- Covers a French press's beaker, closes its spout during steeping and opens it for pouring, by a turn of the hand.
- Datum: the plane of the glass rim, on the axis.
- Glass: bore 95 ±0.5 mm, outside 99 mm, rim edges rounded 0.7 mm. The spout's opening reaches 19 mm below the datum.
- Rod guide at the centre: its 14 mm flange sits 9.5 mm above the datum. Its 8 mm shank has catches 9 mm across, 11.25 mm under the flange.
- The raised filter's wire ring, radius 42 to 47 mm, is stopped by the lid 20 mm below the datum, and then lifts it out.
- Load: 40 N down on the guide's flange, with a factor of 1.5.
- Open, it passes 20 ml/s.
- Steam at 100 °C; food contact.
- Quantity: 100,000 a year.

The lid has to be a cover, a shutter and a stop for the plunger. One PP injection moulding does all three.

The skirt is 92.8 mm across at the top, which leaves 0.85 mm a side in the smallest bore. Steam takes up much of that: from 20 to 100 °C, PP grows by 0.8 to 1.2%, which adds 0.37 to 0.56 mm to the skirt's radius. A skirt 93.6 mm across would turn when cold, but with 0.45 mm a side it could be up to 0.11 mm too big in steam, and jam. At 92.8 mm, at least 0.29 mm a side is left when hot, for moulding tolerance and free turning. The skirt hangs 20 mm, which covers the spout's opening and meets the filter's ring. It is solid except for nine slots, 2 × 15 mm, on one side; half a turn opens or closes the spout. They total 262 mm², though only those opposite the spout feed it directly.

A flat land reaches out to radius 49.2 mm and rests on the glass rim.

The centre boss is 11 mm long, to fit above the guide's catches. Eight 1 mm webs carry the push to the skirt: 5 N each over 43 mm gives about 8.5 MPa at the boss, with the 2.2 mm top as a flange. At 60 N it is 13 MPa, fine cold and to be tested in steam.

The model, in FreeCAD:

```python
"""Lid."""

import math
import FreeCAD as App
import Part
from FreeCAD import Vector

glass_r = 49.5
glass_wall = 2
bore_r = glass_r - glass_wall
edge_round = 0.5
lid_r, lid_edge_h, lid_h = 53, 8.5, 9.5
lid_wall, lid_draft, lid_round = 2.2, 1, 0.6
skirt_r, skirt_h, skirt_wall, skirt_draft = bore_r - 1.1, 20, 1.6, 0.7  # room to turn in the smallest bore, swollen by steam
seat_r = 49.2  # a flat land, from the skirt out to here, lies on the glass rim all round
slot_count, slot_w, slot_pitch = 9, 2, 4
slot_top, slot_bottom = -2, -17
boss_d, boss_h = 11.5, 11
web_count, web_w = 8, 1
dome_d = 14
shank_d, shank_play = 8, 0.25


def slope(angle):
    return math.tan(math.radians(angle))


def make_section(points, rounds):
    """A face in the XZ plane, with the corners in rounds rounded to their radii."""
    corners = [Vector(x, 0, z) for x, z in points]
    edges, ends = [], []
    for i, corner in enumerate(corners):
        radius = rounds.get(points[i])
        if radius is None:
            ends.append((corner, corner))
            continue
        back = (corners[i - 1] - corner).normalize()
        ahead = (corners[(i + 1) % len(corners)] - corner).normalize()
        half = back.getAngle(ahead) / 2
        start = corner + back * (radius / math.tan(half))
        middle = corner + (back + ahead).normalize() * (radius / math.sin(half) - radius)
        end = corner + ahead * (radius / math.tan(half))
        edges.append(Part.Arc(start, middle, end).toShape())
        ends.append((start, end))
    for (_, start), (end, _) in zip(ends, ends[1:] + ends[:1]):
        edges.append(Part.LineSegment(start, end).toShape())
    return Part.Face(Part.Wire(Part.sortEdges(edges)[0]))


def make_slots():
    """The strainer slots of the lid's skirt."""
    r = slot_w / 2
    low, high = slot_bottom + r, slot_top - r
    outline = Part.Wire([
        Part.Arc(Vector(lid_r, -r, high), Vector(lid_r, 0, slot_top), Vector(lid_r, r, high)).toShape(),
        Part.LineSegment(Vector(lid_r, r, high), Vector(lid_r, r, low)).toShape(),
        Part.Arc(Vector(lid_r, r, low), Vector(lid_r, 0, slot_bottom), Vector(lid_r, -r, low)).toShape(),
        Part.LineSegment(Vector(lid_r, -r, low), Vector(lid_r, -r, high)).toShape(),
    ])
    slot = Part.Face(outline).extrude(Vector(-lid_r / 4, 0, 0))
    return Part.makeCompound([
        slot.translated(Vector(0, (i - (slot_count - 1) / 2) * slot_pitch, 0)) for i in range(slot_count)
    ])


slotted = True

lean, taper = slope(lid_draft), slope(skirt_draft)
under, boss_z = lid_edge_h - lid_wall, lid_h - boss_h
rim_in, skirt_in, hole_r = lid_r - lid_wall, skirt_r - skirt_wall, (shank_d + shank_play) / 2
rim = [(lid_r - lid_edge_h * lean, lid_edge_h), (lid_r, 0)]
groove = [(rim_in - under * lean, under), (seat_r + under * lean, under)]
seat = [(seat_r, 0), (skirt_r, 0)]
skirt_end = [(skirt_r - skirt_h * taper, -skirt_h), (skirt_in + skirt_h * taper, -skirt_h)]
ceiling = [(skirt_in - under * taper, under), (boss_d / 2 + boss_h * lean, lid_h - lid_wall)]
outline = [
    (hole_r + boss_h * lean, lid_h), (dome_d / 2, lid_h), *rim, (rim_in, 0), *groove, *seat, *skirt_end, *ceiling,
    (boss_d / 2, boss_z), (hole_r, boss_z),
]
rounds = {
    **dict.fromkeys([*rim, *ceiling], lid_round),
    **dict.fromkeys([*groove, seat[1], *skirt_end], edge_round),
}
section = make_section(outline, rounds)
lid = section.revolve(Vector(0, 0, 0), Vector(0, 0, 1), 360)

# Webs that carry the knob's push from the boss to the skirt
web_in, web_out = boss_d / 2 - 0.5, skirt_in + 0.5
web_z, web_h = boss_z + 0.5, boss_h - lid_wall
web_top_w = web_w + 2 * web_h * lean
web = Part.Face(Part.makePolygon([
    Vector(web_in, -web_w / 2, web_z),
    Vector(web_in, web_w / 2, web_z),
    Vector(web_in, web_top_w / 2, web_z + web_h),
    Vector(web_in, -web_top_w / 2, web_z + web_h),
    Vector(web_in, -web_w / 2, web_z),
])).extrude(Vector(web_out - web_in, 0, 0))
webs = [web.rotated(Vector(0, 0, 0), Vector(0, 0, 1), i * 360 / web_count) for i in range(web_count)]
# The first web covers the seam of the revolved faces, so lid and webs turn together
lid = lid.fuse(webs).rotated(Vector(0, 0, 0), Vector(0, 0, 1), 180 / web_count)
if slotted:
    lid = lid.cut(make_slots())

result = lid
Part.show(result)
```
